A coiled cord feeds the wrist of a telescopic robot boom. It needs a housing that keeps it from sagging and catching; 30 a year.

Distances are ahead of the elbow axis. The coil is 26 across and lies from 110 to 580 when the boom is drawn in; the wrist then pulls its front end 390 further out, and it slides back each time. Its axis is 77 to the right of the boom's middle plane. The front terminal's gland comes back to 596. Behind the housing, an end cap and a gland need 27 mm before a cross beam at 52.

A steel side plate runs from 52 to 295; its outer face is 61 from the middle plane, and its top edge is 2 above the cord's axis. Allow for a knock of 200 N on the free end. Rain and dirt; the elbow lifts the boom's front end by up to 66 degrees.

The cord rubs over the front edge on every stroke, and that edge is also the end that gets knocked. A plain round steel tube deals with both.

With 32 outside, the tube just touches the side plate, 16 from the cord's axis, so it can be welded straight on without brackets. A 1.5 wall leaves a 29 bore and 1.5 of air round the coil. It runs from 85 to 560: all but the last 20 mm of the resting coil is covered, the front gland stays 36 away, and cap and gland fit behind.

Beyond the side plate 265 mm stand free. A 200 N knock makes 53 N m there, and the tube's 1,047 mm³ see 51 MPa. S355 carries that and welds to the plate.

It is a sawn length of tube. Only the mouth goes on the lathe, for a 0.3 chamfer inside and out, so that no sharp edge cuts the cord.

With the boom raised, rain runs in at the mouth, and without a drain it would stand against the cap. A 5 mm hole through the underside, 8 mm from the rear end, lets it out. Its edge lies 14.5 behind the coil, which so can't catch in it, and it leaves the free length whole. It is drilled and deburred inside before the cap goes on.

The part in CadQuery (millimetres):

```python
"""Cord tube."""

import cadquery as cq

CORD_TUBE_D = 32
CORD_TUBE_WALL = 1.5
CORD_TUBE_X = (-560, -85)
CORD_DRAIN_D, CORD_DRAIN_AT = 5, 8  # in the underside, from the rear end, for the rain that comes in at the mouth; deburred inside
EDGE_BREAK = 0.3  # cut edges that a hand meets are chamfered so far, or tumbled


def make_cord_tube():
    """Houses the coiled cord that feeds the wrist, which slides out over the broken edge of its mouth at z = 0."""
    r, bore, length = CORD_TUBE_D / 2, CORD_TUBE_D / 2 - CORD_TUBE_WALL, CORD_TUBE_X[1] - CORD_TUBE_X[0]
    tube = (
        cq.Workplane("XY")
        .circle(r)
        .circle(bore)
        .extrude(length)
        .faces("<Z")
        .edges()
        .chamfer(EDGE_BREAK)
    )
    drain = (
        cq.Workplane("XZ", origin=(0, 0, length - CORD_DRAIN_AT))  # -y is down
        .circle(CORD_DRAIN_D / 2)
        .extrude(CORD_TUBE_D)
    )
    return tube.cut(drain)


result = make_cord_tube()
```
